For a clean-room wafer slide, built 120 times a year, design the guard that encloses the driving pulley so that a filter can draw off its belt dust, at an estimated 8 l/min and with air entering faster than the belt's 250 mm/s. Taking the shaft's axis on the deck as datum, the pulley's flanges reach 18 mm out and 14 mm up, its 16 mm hub rises to 21 mm, and the belt leaves forward on both sides of a spine that spans 13.5 mm left to 12 mm right and ends 19 mm in front, under a 24 mm wide rail that ends 11 mm in front and is already in place. The filter opens through the side of a block 19 mm left, which ends 11 mm behind and whose top, 18 mm up, has M3 threads 25 mm left, 15 mm in front and 5 mm behind; a stop block stands 21 mm right and a hood's back 26 mm behind.

The hub stands 3 mm above the block's top, so the guard has to drop in over it. I make it a box without a front, laser-cut and folded from 1 mm 5052 sheet and anodised black. The filter's block serves as most of its left wall, so the filter draws straight from the pulley's space.

The screw wing lies flat on the block at 18 mm, and the roof runs on level with it, 4 mm above the flanges. The hub passes through an 18 mm hole with 1 mm all round. A notch in the roof's front edge clears spine and rail by at least 0.5 mm. The right wall stands in the 3 mm between flange and stop block, so 1 mm sheet leaves 1 mm free on each side.

The openings may total 133 000 / 250 = 530 mm² if air is to outrun the belt. The walls therefore end 0.5 mm above the deck, the short left wall begins 0.5 mm behind the block, and the rear corners close to a 0.2 mm seam. Whether the draught holds the dust is still to be tested.

The part in CadQuery (millimetres):

```python
"""Drive cowl. A box, open toward the spine, whose left side the manifold completes. Origin: on the deck, on the drive shaft's axis."""

import math

import cadquery as cq

CLEAR = {2: 2.4, 2.5: 2.9, 3: 3.4, 4: 4.5}
SPINE_X = (-13.5, 12)
CORNER_GAP = 0.2
RAIL_Y = (8, 218)
DRIVE_Y = 229
FLANGE_D = 36
HUB_D = 16
MANIFOLD_Y = (189.5, 240)
MANIFOLD_H = 18
COWL_T, COWL_GAP, COWL_PLAY = 1, 0.5, 1  # sheet; off deck, spine and blocks; round flanges and hub
COWL_HALF = FLANGE_D / 2 + COWL_PLAY + COWL_T
DRIVE_COWL_X = -30  # its wing on the manifold
DRIVE_COWL_SCREWS = [(-25, 214), (-25, 234)]


def slab(x, y, z):
    """A box between the limits x, y and z."""
    middle = (sum(x) / 2, sum(y) / 2, sum(z) / 2)
    return cq.Workplane(origin=middle).box(abs(x[1] - x[0]), abs(y[1] - y[0]), abs(z[1] - z[0]))


def span(width, middle=0):
    return middle - width / 2, middle + width / 2


def less(limits, origin):
    return tuple(v - origin for v in limits)


def around(places, origin):
    """Places (x, y) on the deck as seen from a piece's origin."""
    return [(x - origin[0], y - origin[1]) for x, y in places]


def bend(centre, first, second, length, t):
    """A square bend of inside radius t about a line through centre, between two outward directions."""
    normal = cq.Vector(first).cross(cq.Vector(second))
    mid = t * math.sqrt(0.5)
    return (
        cq.Workplane(cq.Plane(centre, first, normal))
        .moveTo(t, 0)
        .lineTo(2 * t, 0)
        .threePointArc((2 * mid, 2 * mid), (0, 2 * t))
        .lineTo(0, t)
        .threePointArc((mid, mid), (t, 0))
        .close()
        .extrude(length / 2, both=True)
    )


def cowl_wall(out, face, fold, wall):
    """A wall folded down from a cowl's roof toward out (x, y). Its outer face lies so far from the origin; fold and wall are limits along it."""
    t, top = COWL_T, MANIFOLD_H - COWL_T
    centre = (*[way * (face - 2 * t) if way else sum(fold) / 2 for way in out], top)
    sides = [(way * face, way * (face - t)) if way else wall for way in out]
    return bend(centre, (*out, 0), (0, 0, 1), fold[1] - fold[0], t).union(slab(*sides, (COWL_GAP, top)))


DRIVE_COWL_NOTCH = (SPINE_X[0] - COWL_GAP, SPINE_X[1] + COWL_GAP), (-COWL_HALF, RAIL_Y[1] + COWL_GAP - DRIVE_Y)
DRIVE_COWL_RELIEF = (-COWL_HALF, 3 * COWL_T - COWL_HALF), less((MANIFOLD_Y[1] - COWL_T, MANIFOLD_Y[1] + COWL_GAP), DRIVE_Y)

t, half, roof = COWL_T, COWL_HALF, COWL_HALF - 2 * COWL_T
(wing, left), seam = DRIVE_COWL_RELIEF[1], half - t - CORNER_GAP
sheet = (MANIFOLD_H, MANIFOLD_H + t)

cowl = (
    slab(span(2 * roof), (-half, roof), sheet)
    .union(slab((DRIVE_COWL_X, -roof), (-half, wing), sheet))
    .cut(slab(*DRIVE_COWL_NOTCH, sheet))  # round the ends of spine and rail
    .cut(slab(*DRIVE_COWL_RELIEF, sheet))
    .faces(">Z")
    .workplane(origin=(0, 0, 0))
    .hole(HUB_D + 2 * COWL_PLAY)
    .faces(">Z")
    .workplane(origin=(0, 0, 0))
    .pushPoints(around(DRIVE_COWL_SCREWS, (0, DRIVE_Y)))
    .hole(CLEAR[3])
)

result = (
    cowl.union(cowl_wall((-1, 0), half, (left, roof), (left, seam)))
    .union(cowl_wall((1, 0), half, (-half, roof), (-half, seam)))
    .union(cowl_wall((0, 1), half, span(2 * roof), span(2 * half)))
)
```
